- Tyre of a toy stunt car that drives, tumbles and lands on its wheels. It grips hard floors and short carpet.
- Hub, measured outward from the tyre's inner edge at 0: a drum 47.2 mm across at 2 mm, narrowing slightly to a shoulder at 17.4 mm with a 6 mm corner, then a raised ring 28 mm across.
- The drum's rim at 2 mm is open behind.
- The axle stands 27.5 mm above the floor.
- Room: nothing inward of 0; up to 22 mm outward.
- Load: the car weighs about 3 N, at times on two tyres; drops from 0.85 m.
- Should stay on under a child's pull, without adhesive.
- 800,000 a year, in one colour.

The tyre has to stretch on, grip and soften landings, so it is a thermoplastic elastomer. It moulds on the same presses as the hard parts and takes its colour in the resin.

The bore is 0.5 mm smaller than the drum on the radius, which holds it by tension. A lip 2 mm wide, 44.6 mm across, hooks behind the drum's rim; it must stretch about 6% to go on. Its hold against a child's pull is to be tested.

Under the tread is an air room. The wall is 1.25 mm below the lugs, and at the crown it stands about 2 mm off the drum, so the tyre gives before the hub is struck. It bears on the drum's rim and round the face ring.

The tread has 24 pitches of four lug shapes, 0.8 mm high. Long lugs with arrow heads alternate with short ones on each side. Four jaws form the inner half of the tread and draw outward, after which the soft tyre can stretch off its core.

The model, in FreeCAD:

```python
"""Tyre."""

import math
import FreeCAD as App
import Part
from FreeCAD import Vector

TYRE_R = 27.5
TREAD_PITCHES, LUG_H = 24, 0.8
TYRE_LIP_R = 22.3
TYRE_LIP_H = 2
TREAD_MID = 9.2
TREAD_R = 18
TYRE_SHOULDER_R = 7
DRUM_R = 23.6
HUB_RING_R = 14
HUB_SHOULDER_Z = 17.4
TYRE_WALL = 1.25
TYRE_STRETCH = 0.5
SHOULDER_GROOVES_R = (22.2, 23.6)

ORIGIN, UP = Vector(0, 0, 0), Vector(0, 0, 1)


def polar(r, degrees, about=(0, 0)):
    return about[0] + r * math.cos(math.radians(degrees)), about[1] + r * math.sin(math.radians(degrees))


def tan(degrees):
    return math.tan(math.radians(degrees))


def rect(u0, u1, v0, v1):
    return [(u0, v0), (u1, v0), (u1, v1), (u0, v1)]


def outline(corners, on):
    """Face through corners (u, v) on a placement."""
    points = [on.multVec(Vector(u, v, 0)) for u, v in corners]
    return Part.Face(Part.makePolygon(points + points[:1]))


def revolved(face, start=0):
    """Full turn of a face about z, with its seam at the start angle."""
    return face.revolve(ORIGIN, UP, 360).rotated(ORIGIN, UP, start)


def turned(corners, start=0):
    """Revolves an outline of (radius, z) about z."""
    points = [Vector(r, 0, z) for r, z in corners]
    return revolved(Part.Face(Part.makePolygon(points + points[:1])), start)


def tread_section(sunk):
    """Half section of the tyre as a solid disc, sunk below the tops of the lugs."""
    crown = (TYRE_R - TREAD_R, TREAD_MID)
    shoulder = polar(TREAD_R - TYRE_SHOULDER_R, 20, crown)
    start = -math.degrees(math.asin(TREAD_MID / (TREAD_R - sunk)))
    a = [polar(TREAD_R - sunk, angle, crown) for angle in (start, 0, 20)]
    b = [polar(TYRE_SHOULDER_R - sunk, angle, shoulder) for angle in (20, 55, 90)]
    a = [Vector(x, 0, z) for x, z in a]
    b = [Vector(x, 0, z) for x, z in b]
    rest = Part.makePolygon([b[-1], Vector(0, 0, b[-1].z), ORIGIN, a[0]])
    return Part.Face(Part.Wire([Part.Arc(*a).toShape(), Part.Arc(*b).toShape(), *rest.Edges]))


OUTER_LONG = [(0.2, -7.6), (2.3, -6.6), (1.6, -5.5), (2.4, -4), (0.9, 0), (0.2, 5), (-1.3, 5), (-1.3, 0), (0, -4), (-0.6, -5.4), (-1.7, -5.7)]
OUTER_SHORT = [(1.6, -4.8), (2.2, -3.4), (0.7, 0), (0.1, 5), (-1.2, 5), (-1.1, 0), (0.3, -3.6)]
INNER_LONG = [(-0.2, 8.8), (-2.3, 7.4), (-1.6, 6.3), (-2.2, 4.8), (-0.9, 0.7), (1.5, 0.7), (0.2, 4.7), (0.7, 6.1), (1.8, 6.6)]
INNER_SHORT = [(-1.5, 5.2), (-2, 3.8), (-0.8, 0.7), (1.2, 0.7), (-0.1, 4.2)]

pitch = 360 / TREAD_PITCHES
shoulder = polar(TREAD_R - TYRE_SHOULDER_R, 20, (TYRE_R - TREAD_R, TREAD_MID))
over_shoulder = App.Placement(
    Vector(shoulder[0], 0, shoulder[1]),
    App.Rotation(Vector(0, 1, 0), Vector(-tan(35), 0, 1), Vector(1, 0, tan(35))),
)
front = App.Placement(Vector(20, 0, 0), App.Rotation(Vector(0, 1, 0), Vector(0, 0, 1), Vector(1, 0, 0)))  # sketched as (y, z)

# the lugs are cut at +x, so the seams of their discs and grooves lie at -x
tops = revolved(tread_section(0), 180)
floor = revolved(tread_section(LUG_H + 0.3), 180)
grooves = []
for r in SHOULDER_GROOVES_R:
    top = shoulder[1] + math.sqrt(TYRE_SHOULDER_R**2 - (r - shoulder[0]) ** 2)
    grooves.append(turned([(r - 0.2, top - 0.45), (r + 0.2, top - 0.45), (r + 0.4, top + 1), (r - 0.4, top + 1)], 180))

lugs = []
for corners, on, turn in ((OUTER_LONG, over_shoulder, 0), (OUTER_SHORT, over_shoulder, 0.5), (INNER_LONG, front, 0.5), (INNER_SHORT, front, 0)):
    block = outline(corners, on).extrude(on.Rotation.multVec(Vector(0, 0, 12)))
    lug = tops.common(block).cut(floor)
    for groove in grooves if on is over_shoulder else ():
        lug = lug.cut(groove)
    lugs += [lug.rotated(ORIGIN, UP, (k + turn + 0.25) * pitch) for k in range(TREAD_PITCHES)]

# under the tread
air = revolved(tread_section(LUG_H + TYRE_WALL)).common(turned(rect(HUB_RING_R + 2.5, TYRE_R, 4.5, 22)))

# room for the hub's drum, from its rim to the ring round the spokes
drum_top_r = DRUM_R - 0.3 - TYRE_STRETCH
drum = turned([
    (0, -1),
    (TYRE_LIP_R, -1),
    (TYRE_LIP_R, TYRE_LIP_H),
    (DRUM_R - TYRE_STRETCH, TYRE_LIP_H),
    (drum_top_r, HUB_SHOULDER_Z - 0.3),
    (HUB_RING_R - 0.3, HUB_SHOULDER_Z),
    (HUB_RING_R - 0.3, 22),
    (0, 22),
])
drum = drum.makeFillet(6, [e for e in drum.Edges if isinstance(e.Curve, Part.Circle) and abs(e.Curve.Radius - drum_top_r) < 0.001])

tyre = revolved(tread_section(LUG_H)).multiFuse(lugs).removeSplitter()
tyre = tyre.cut(drum).cut(air)

result = tyre
Part.show(result)
```
